Screen and keyboard of a laboratory machine stand on a welded arm beside the cabinet. This is the arm's first piece, from the wall plate to the elbow.

- Datum: the middle of the wall plate's outer face, a steel plate 100 wide and 160 high with a 24 mm cable hole.
- The arm leaves the plate squarely. At 60.7 mm its axis turns 60° toward the front, staying level.
- The next piece will be cut from whatever section is chosen here, and is welded on at the elbow.
- The screen's cable runs inside, from the hole round the elbow.
- A person leaning on the keyboard puts 200 N on its outer corner, 490 mm out and 190 mm forward. Screen, column and tray add about 120 N, 160 out and 170 forward.
- Dry indoor air; it is seen from all sides. 60 a year.

The arm is bent and twisted at once and carries a cable inside, which calls for a closed tube. I take 40 x 40 x 3 mm square tube in S235: cheap, easy to weld, and powder coated with the finished arm.

At the wall the bending moment is 200 x 0.49 + 120 x 0.16 = 117 N m. With a section modulus of about 5,000 mm³ that makes 23 MPa, a tenth of the yield strength. The margin helps stiffness, as a screen on a thin arm shakes when someone types.

One end is sawn square for the plate. The other has a mitre 30° off square, half of the turn, so both tubes show the same cut face and their walls meet all round. The stub is 60.7 mm long on its axis, about 49 mm on the inside of the bend and 72 on the outside. The opening is 34 mm square, so the whole cable hole stays free.

CAD program (OpenSCAD, mm):

```openscad
// Console stub.

$fn = 96;
eps = 0.01;

WIDTH = 1800;
SKIN = 1.5;
RECESS = 40;
TUBE = 40;
TUBE_WALL = 3;
TUBE_R = 5;
FRAME_X = WIDTH / 2 - RECESS;
CONSOLE_AT = [-1031, -478];
CONSOLE_YAW = -30;
COLUMN = [60, 30, 2];
WALL_PLATE = [100, 160, 6];
WALL_Y = -300;

BOOM_ROOT_Y = CONSOLE_AT[1] + COLUMN[1] * cos(CONSOLE_YAW);
BOOM_L = (WALL_Y - BOOM_ROOT_Y) / cos(CONSOLE_YAW);
ELBOW_X = CONSOLE_AT[0] - (COLUMN[1] + BOOM_L) * sin(CONSOLE_YAW);
STUB_L = -FRAME_X - SKIN - WALL_PLATE[2] - ELBOW_X;
MITRE = (90 + CONSOLE_YAW) / 2;

module rectangle(w, h, r) {
    offset(r = r) square([w - 2 * r, h - 2 * r], center = true);
}

// A box tube along y from the origin.
module box_tube(length, w, h, wall, r) {
    rotate([-90, 0, 0])
        difference() {
            linear_extrude(height = length)
                rectangle(w, h, r);
            translate([0, 0, -eps])
                linear_extrude(height = length + 2 * eps)
                    rectangle(w - 2 * wall, h - 2 * wall, r - wall);
        }
}

// A tube along y from its square end to its mitre.
module boom_tube(length) {
    slope = tan(MITRE);
    difference() {
        box_tube(length + TUBE, TUBE, TUBE, TUBE_WALL, TUBE_R);
        linear_extrude(height = 2 * TUBE, center = true)
            polygon([
                [-TUBE, length + TUBE * slope],
                [TUBE, length - TUBE * slope],
                [TUBE, length + 2 * TUBE],
                [-TUBE, length + 2 * TUBE]
            ]);
    }
}

boom_tube(STUB_L);
```
